Tools are changed on this part, the last turning piece of a robot that carries 10 kg. Distances are from the reducer's output face, outward positive.

- Reducer output: Ø45, six M4 threads, 10 mm deep, on Ø22.
- Fixed reducer case: Ø60, starting at −3 mm.
- Tool side: ISO 9409-1-50-4-M6, so Ø63 outside, four M6 threads on Ø50, a centring recess of Ø31.5 and a 6 mm dowel hole on the same circle. The face lies at +14 mm.
- The recess must be free to a depth of 6 mm.
- A 6 mm gauge key must find the zero position on the rim.
- Loads: 33 N m peak torque; 10 kg with its centre 100 mm ahead and 100 mm to the side.
- Workshop air with fume. 200 a year.

The standard fixes the tool side, so my work is the reducer side. I turn the flange from C45, because tools are screwed on and off and aluminium threads would wear. It is then drilled, tapped, reamed and blackened.

At the back, a 2 mm deep recess centres the flange on the Ø45 output. The rim then stays 1 mm clear of the fixed case. Of the 14 mm to the tool face, 6 mm belong to the centring recess. That leaves an 8 mm floor for the six M4 screws. I sink their heads 4.5 mm, so 3.5 mm of steel stays under them and the recess is free.

At about 6 kN each in class 12.9, the screws hold 6 × 6 × 0.12 × 11 = 48 N m by friction, against 33 N m. The M6 holes are blind, with 9 mm of thread. A notch in the rim takes the gauge key.

The part in FreeCAD (millimetres):

```python
"""Tool flange."""

import math

import FreeCAD as App
import Part
from FreeCAD import Vector

LEAD = 0.5  # lead-in chamfers
ZERO_KEY = 6

OUTPUT, OUT_CIRCLE, OUT_SCREW, OUT_COUNT = 45, 22, 4, 6
TOOL_D, TOOL_CIRCLE, TOOL_RECESS, TOOL_RECESS_DEEP, TOOL_THICK = 63, 50, 31.5, 6, 14  # ISO 9409-1-50-4-M6


def polar(radius, angle):
    return radius * math.cos(math.radians(angle)), radius * math.sin(math.radians(angle))


def ring(circle, count, start=0):
    return [polar(circle / 2, start + 360 * k / count) for k in range(count)]


def turned(profile):
    """Revolves (diameter, height) corners about the Z axis."""
    points = [Vector(d / 2, 0, z) for d, z in profile]
    face = Part.Face(Part.makePolygon(points + points[:1]))
    return face.revolve(Vector(0, 0, 0), Vector(0, 0, 1), 360)


def slot(start, end, wide, z):
    """A slot along X, from one end's centre to the other's."""
    r = wide / 2
    a, b = Vector(start, r, z), Vector(start, -r, z)
    c, d = Vector(end, -r, z), Vector(end, r, z)
    return Part.Face(Part.Wire([
        Part.Arc(a, Vector(start - r, 0, z), b).toShape(),
        Part.LineSegment(b, c).toShape(),
        Part.Arc(c, Vector(end + r, 0, z), d).toShape(),
        Part.LineSegment(d, a).toShape(),
    ]))


PITCH = {3: 0.5, 4: 0.7, 5: 0.8, 6: 1, 8: 1.25, 10: 1.5, 12: 1.75, 16: 2}
CLEARANCE = {3: 3.4, 4: 4.5, 5: 5.5, 6: 6.6, 8: 9, 10: 11, 12: 13}
HEAD = {3: 5.5, 4: 7, 5: 8.5, 6: 10, 8: 13, 10: 16}  # ISO 4762
DRILL_POINT = 140


def holes(spots, top, d, depth, thread=0, blind=False, sink=None):
    """Drilled holes below top; with a thread, d is its major diameter."""
    # sink: a counterbore's diameter and depth
    core = round(d - PITCH[d] + 0.01, 1) if thread else d
    steps = [sink] if sink else []
    if thread:
        steps.append((d, thread))
    steps.append((core, depth))
    profile = [(0, 0)]
    for wide, deep in steps:
        profile += [(wide, profile[-1][1]), (wide, -deep)]
    point = core / 2 / math.tan(math.radians(DRILL_POINT / 2)) if blind else 0
    profile.append((0, -depth - point))
    hole = turned(profile)
    return [hole.translated(Vector(x, y, top)) for x, y in spots]


def stepped(start, *steps, lead=LEAD):
    """The corners of a shaft with steps of (diameter, up to), chamfered at both ends; a negative lead makes it a bore."""
    corners = []
    for d, end in steps:
        corners, start = corners + [(d, start), (d, end)], end
    (d0, low), (d1, top) = corners[0], corners[-1]
    return [(d0 - 2 * lead, low), (d0, low + abs(lead)), *corners[1:-1], (d1, top - abs(lead)), (d1 - 2 * lead, top)]


def zero_notch(inner, outer, top, depth=4):
    face = slot(inner + ZERO_KEY / 2, outer + ZERO_KEY / 2, ZERO_KEY, top - depth)
    return face.extrude(Vector(0, 0, depth))


outside = stepped(-2, (TOOL_D, TOOL_THICK))
inside = stepped(-2, (OUTPUT, 0), (8, TOOL_THICK - TOOL_RECESS_DEEP), (TOOL_RECESS, TOOL_THICK), lead=-LEAD)
turning = turned(outside + inside[::-1])

# J6 output screws, with their heads in the recess
thick, grip = TOOL_THICK - TOOL_RECESS_DEEP, 3.5
sink = (math.ceil(HEAD[OUT_SCREW] + 0.5), thick - grip)
cuts = holes(ring(OUT_CIRCLE, OUT_COUNT), thick, CLEARANCE[OUT_SCREW], thick, sink=sink)

# tool screws
size, length, grip = 6, 12, 5.5
thread = math.ceil(length - grip + 2 * PITCH[size])
cuts += holes(ring(TOOL_CIRCLE, 4, 45), TOOL_THICK, size, thread + 2 * PITCH[size], thread, blind=True)

# dowels
TOOL_DOWEL = [(0, TOOL_CIRCLE / 2)]
cuts += holes(TOOL_DOWEL, TOOL_THICK, 6, 8, blind=True)

cuts.append(zero_notch(TOOL_D / 2 - 4, TOOL_D / 2, TOOL_THICK))

result = turning.cut(cuts)
Part.show(result)
```
